- Gives a small spring bolt a firm, threaded seat inside a steel door. The door's outer face must stay free of holes and screw heads.
- Door: sheet 2 mm thick. The bolt's pin passes through a hole in the folded edge, centred 15 mm behind the door's outer face.
- Bolt: its foot is 46 x 60 mm and 3 mm thick, with two holes 34 mm apart across the pin. The pin's axis is 7 mm above the underside of the foot.
- Screws: M5 x 8, put in from inside the door.
- Load: a person pulling at the shut door, about 200 N on each bolt.
- Outdoors, behind a door seal.
- 4,000 a year.

The pin's height fixes the thickness. From 15 mm, take 2 mm of sheet and 7 mm of bolt, and 6 mm remains. One plain plate of S235 fills that and is welded to the inside of the sheet, so nothing shows outside.

The same 6 mm suits the screws. Past the 3 mm foot they reach 5 mm into the pad, a full diameter of thread, and stop 1 mm short of the door's sheet. The 2 mm sheet alone would hold only two and a half turns.

At 50 x 60 mm the pad carries the whole foot, with 2 mm to spare on each long side. The corners are rounded by 3 mm.

The blank is laser cut, then the two holes are drilled and tapped M5 in a jig, 34 mm apart. The threads are masked when the door is powder coated.

CAD program (FreeCAD, mm):

```python
"""Door bolt pad.

z = 0 is the face under the bolt's foot, 8 mm behind the door's outer face; z points away from the door's sheet, and the pin runs along y.
"""

import FreeCAD as App
import Part
from FreeCAD import Vector

PAD = (50, 60, 6)
SHOOT_SCREWS = 34

pad = Part.makeBox(*PAD, Vector(-PAD[0] / 2, -PAD[1] / 2, -PAD[2]))
corners = [e for e in pad.Edges if abs(e.CenterOfMass.z + PAD[2] / 2) < 1e-6]
pad = pad.makeFillet(3, corners)

holes = [
    Part.makeCylinder(5 / 2, PAD[2] + 2, Vector(x, 0, -PAD[2] - 1))  # M5
    for x in (-SHOOT_SCREWS / 2, SHOOT_SCREWS / 2)
]

result = pad.cut(holes)
Part.show(result)
```
